The elbow of a rover's arm links a 40 mm carbon tube, ending 135 mm behind the joint's axis, to a forearm 45 mm wide that swings through 140°; two housings are needed a year. From the axis, two bearings (15 x 24 x 5 mm) sit 25 to 30 mm to each side, and a worm of 28 mm diameter stands upright 40 mm behind it, with a thrust bearing (8 x 22 x 11 mm) whose outer face is 28 mm below and a motor that seats 48 mm above with four M3 screws on a 31 mm square, its 36 mm gearbox reaching 22 mm down from there. The joint gives 38 N m at its peak, which thrusts on the worm with 1.4 kN; the worm wheel runs in a grease case of 67 mm diameter and 19 mm width, a controller board 44 x 30 x 10 mm rides behind the worm, and grit and light rain must be kept off the gears. A cap with the joint's angle sensor covers the right-hand bearing, on two M3 screws 20 mm before and behind the axis.

Worm and wheel mesh well only if their axes stay 40 mm apart, so one piece holds all three bearings, the motor and the tube. Milled from solid it would be heavy at the end of an arm, and the crossing rooms are hard to reach with a cutter. Sintered PA12 builds them directly.

Printed bores are not round enough for bearings, so the seats are bored afterwards and the rings bonded in. Two cheeks 46 mm apart leave the forearm 0.5 mm at each side. The thrust bearing's seat opens downward, and M4 inserts beside it take the screws of a cap that holds the 1.4 kN when the forearm presses down. Lifting thrusts the worm upward instead: there the bearing's outer ring rests on a ledge 2 mm thick, which bears the 1.4 kN at about 11 MPa in shear, under half of what PA12 stands, even without the ring's bond.

The tube is glued 40 mm deep, with 0.1 mm for the glue all round, and a pin sets its twist. Behind the worm a pocket takes the board and the slack of the cables, and two slanting holes lead these past the gears. Left open at the top, where the board goes in, the pocket would let rain and grit fall on the board and its plugs, so a hood covers the 52 x 53 mm opening. It is a piece of its own, asked of its designer with walls of 1.5 mm and a height of 35 mm inside, above the rim. Its sides reach 20 mm down over the housing's, and an M3 x 6 screw on each side holds it in an insert in the 7.5 mm wall. A flat lid would pinch the cables: they wind round the joint at a radius of 24 mm, so the forearm's 140° give back nearly 60 mm of each, and its loop then rises up to 22 mm above the rim. The motor's cable needs the rest of the height: it leaves the motor's back 30 mm above the rim, and enters through a notch in the hood's front wall, 5 mm wide and open below. The board is lacquered too, as the small opening low in the right wall stays as a drain.

The model, in CadQuery:

```python
"""Elbow housing."""

import math
import cadquery as cq

X, Y, Z = cq.Vector(1, 0, 0), cq.Vector(0, 1, 0), cq.Vector(0, 0, 1)
BOTH = (-1, 1)
BOND = 0.05  # bearing seats in sintered nylon are this much over, and the ring is bonded in
GROOVED_PIN, GROOVED_LENGTH = 3, 6  # one in each bonded tube joint sets its twist
LEAD_IN = 0.6
INSERT_LENGTH = {3: 6, 4: 8, 8: 6}
BEARINGS = {"608": (8, 22, 7), "685": (5, 11, 5), "688": (8, 16, 5), "30-8": (8, 22, 11), "6001": (12, 28, 8), "6004": (20, 42, 12), "6005": (25, 47, 12), "6801": (12, 21, 5), "6802": (15, 24, 5),
            "6805": (25, 37, 7), "6807": (35, 47, 7), "6902": (15, 28, 7), "F688": (8, 16, 5)}
NEMA17_HOLES = 31


def sin(degrees):
    return math.sin(math.radians(degrees))


def cos(degrees):
    return math.cos(math.radians(degrees))


def ring_of(diameter, count, z=0, start=0):
    """Points evenly spaced on a bolt circle."""
    return [cq.Vector(diameter / 2 * cos(start + 360 * k / count), diameter / 2 * sin(start + 360 * k / count), z) for k in range(count)]


def square_of(side, z=0):
    return [cq.Vector(a * side / 2, b * side / 2, z) for a in BOTH for b in BOTH]


def moved(spots, by):
    return [spot + by for spot in spots]


GLUE_GAP = 0.1
UPPER_ARM = 515
UPPER_TUBE, UPPER_BORE, UPPER_TUBE_FROM, UPPER_TUBE_TO = 40, 37, 60, 380
UPPER_PINS = [cq.Vector(x, 0, UPPER_BORE / 2 + GROOVED_LENGTH) for x in (UPPER_TUBE_FROM + 30, UPPER_TUBE_TO - 30)]  # under their heads
WORM_X = -40
WORM_FRONT = -28
ELBOW_MOTOR_Z = 48
CHEEK_IN = 23
CHEEK_OUT = 34
WORM_ROOM = 29
HOOD_R = 33.4
GREASE_HALF = 9.6
DOMES = {-1: (35, 21), 1: (31, 30)}  # radius and height of the round cheeks
GROOVE_Y = 16.5
SENSOR_PORT = (cq.Vector(-67, -21, 7), cq.Vector(-21, -35.5, 7))
ELBOW_WAY = (cq.Vector(-76, 23.4, 20), cq.Vector(-20, GROOVE_Y, 20))  # past the worm's room
ELBOW_CAP_SCREWS = [cq.Vector(a * 20, -CHEEK_OUT, 0) for a in BOTH]
THRUST_SCREWS = ring_of(36, 2, start=90)
ELBOW_DRIVER = cq.Vector(-99, 0, -20)
BOARD_HOOD_SCREWS = {b: cq.Vector(-90, b * CHEEK_OUT, 20) for b in BOTH}  # hold the hood over the controller board


def hole(body, d, spots, way, depth):
    for spot in spots if isinstance(spots, list) else [spots]:
        body = body.cut(cq.Solid.makeCylinder(d / 2, depth, cq.Vector(spot), way))
    return body


def insert_hole(body, d, spots, way, extra=2):
    return hole(body, d + 1, spots, way, INSERT_LENGTH[d] + extra)


def seat(body, d, at, way, depth):
    """A bore with a lead-in."""
    body = hole(body, d, at, way, depth)
    return body.cut(cq.Solid.makeCone(d / 2 + LEAD_IN, d / 2, LEAD_IN, cq.Vector(at), way))


def tube_pin_hole(body, head):
    """Spot face and hole for the pin that sets an arm tube's twist; the tube runs along x."""
    outward = Z * math.copysign(1, head.z)
    body = hole(body, 6, head, outward, 3)
    return hole(body, GROOVED_PIN, head, -outward, GROOVED_LENGTH)


def side_at(y):
    """The x-z plane at y; what is drawn on it grows toward -y."""
    return cq.Workplane("XZ", origin=(0, y, 0))


def stations(rows):
    """Rounded sections across x for a loft: x, y from, y to, z from, z to, corner radius."""
    wires = []
    for x, y0, y1, z0, z1, radius in rows:
        wire = cq.Workplane("YZ", origin=(x, (y0 + y1) / 2, (z0 + z1) / 2)).rect(y1 - y0, z1 - z0).val()
        wires.append(wire.fillet2D(radius, wire.Vertices()))
    return wires


def elbow_dome(b, radius, height):
    return (
        cq.Workplane(cq.Plane((0, b * CHEEK_IN, 0), (1, 0, 0), (0, 0, b)))
        .moveTo(radius, 0)
        .ellipseArc(radius - 6, height, 0, 90)
        .lineTo(0, height)
        .lineTo(0, 0)
        .close()
        .revolve(360, (0, 0, 0), (0, 1, 0))
    )


def elbow_way(b):
    return [cq.Vector(spot.x, b * spot.y, spot.z) for spot in ELBOW_WAY]


tube_end, worm = UPPER_TUBE_TO - UPPER_ARM, X * WORM_X
housing = cq.Workplane(obj=cq.Solid.makeLoft(
    stations([(tube_end - 2, -24, 24, -24, 24, 23), (-121, -CHEEK_OUT, CHEEK_OUT, WORM_FRONT, 28, 7), (-100, -CHEEK_OUT, CHEEK_OUT, WORM_FRONT, 34, 6),
              (-5, -CHEEK_OUT, CHEEK_OUT, WORM_FRONT, 30, 6)]), True))
housing = housing.union(cq.Workplane("YZ", origin=(tube_end - 40, 0, 0)).circle(25).extrude(42))
for b, sizes in DOMES.items():
    housing = housing.union(elbow_dome(b, *sizes))
    housing = hole(housing, 90, (0, b * CHEEK_OUT, 0), Y * b, 30)
housing = housing.union(
    cq.Workplane("XY", origin=(WORM_X, 0, 20)).rect(44, 44).extrude(ELBOW_MOTOR_Z - 20).edges("|Z").fillet(3)
)
housing = hole(housing, 57.4, (0, -CHEEK_IN, 0), Y, 2 * CHEEK_IN)  # room for the forearm
housing = hole(housing, 2 * (HOOD_R + GLUE_GAP), (0, -GREASE_HALF - GLUE_GAP, 0), Y, 2 * (GREASE_HALF + GLUE_GAP))
housing = housing.cut(
    side_at(CHEEK_IN)
    .polyline([(-20, -50), (-20, 0), (-17, 29.5), (-13, 32), (-13, 60), (50, 60), (50, -50)])
    .close()
    .extrude(2 * CHEEK_IN)
)
housing = hole(housing, 21.5, (0, -CHEEK_OUT, 0), Y, 2 * CHEEK_OUT)
for b in BOTH:
    housing = seat(housing, 24 + BOND, (0, b * CHEEK_OUT, 0), Y * -b, CHEEK_OUT - CHEEK_IN - 2)
housing = insert_hole(housing, 3, ELBOW_CAP_SCREWS, Y)
housing = hole(housing, 18, worm + Z * WORM_FRONT, Z, 20)
housing = seat(housing, 22 + BOND, worm + Z * WORM_FRONT, Z, BEARINGS["30-8"][2])
housing = hole(housing, WORM_ROOM, worm + Z * (WORM_FRONT + 13), Z, 46)
housing = seat(housing, 36.4, worm + Z * ELBOW_MOTOR_Z, -Z, 22.5)
housing = insert_hole(housing, 3, moved(square_of(NEMA17_HOLES, ELBOW_MOTOR_Z), worm), -Z)
housing = insert_hole(housing, 4, moved(THRUST_SCREWS, worm + Z * WORM_FRONT), Z)
housing = seat(housing, UPPER_TUBE + 2 * GLUE_GAP, (tube_end - 40, 0, 0), X, 40)
housing = hole(housing, 34, (tube_end, 0, 0), X, 30)
# room for the controller board and the cables' slack, under a hood
housing = housing.cut(
    cq.Workplane("XY", origin=(-116, 0, ELBOW_DRIVER.z))
    .box(WORM_X - 24 + 116, 2 * 26.5, 40 - ELBOW_DRIVER.z, centered=(False, True, False))
)
housing = housing.cut(
    side_at(-20).polyline([(-112, -6), (-112, -19), (-88, -19)]).close().extrude(20).edges("|Y").fillet(2)
)
for b in BOTH:
    start, end = elbow_way(b)
    housing = hole(housing, 6.4, start + (end - start) * 0.18, end - start, 52)
    housing = insert_hole(housing, 3, BOARD_HOOD_SCREWS[b], Y * -b, 0.5)  # leaves 1 mm of the side wall
housing = tube_pin_hole(housing, UPPER_PINS[1] - X * UPPER_ARM)
housing = hole(housing, 4, SENSOR_PORT[0], SENSOR_PORT[1] - SENSOR_PORT[0], 53)

result = housing
```
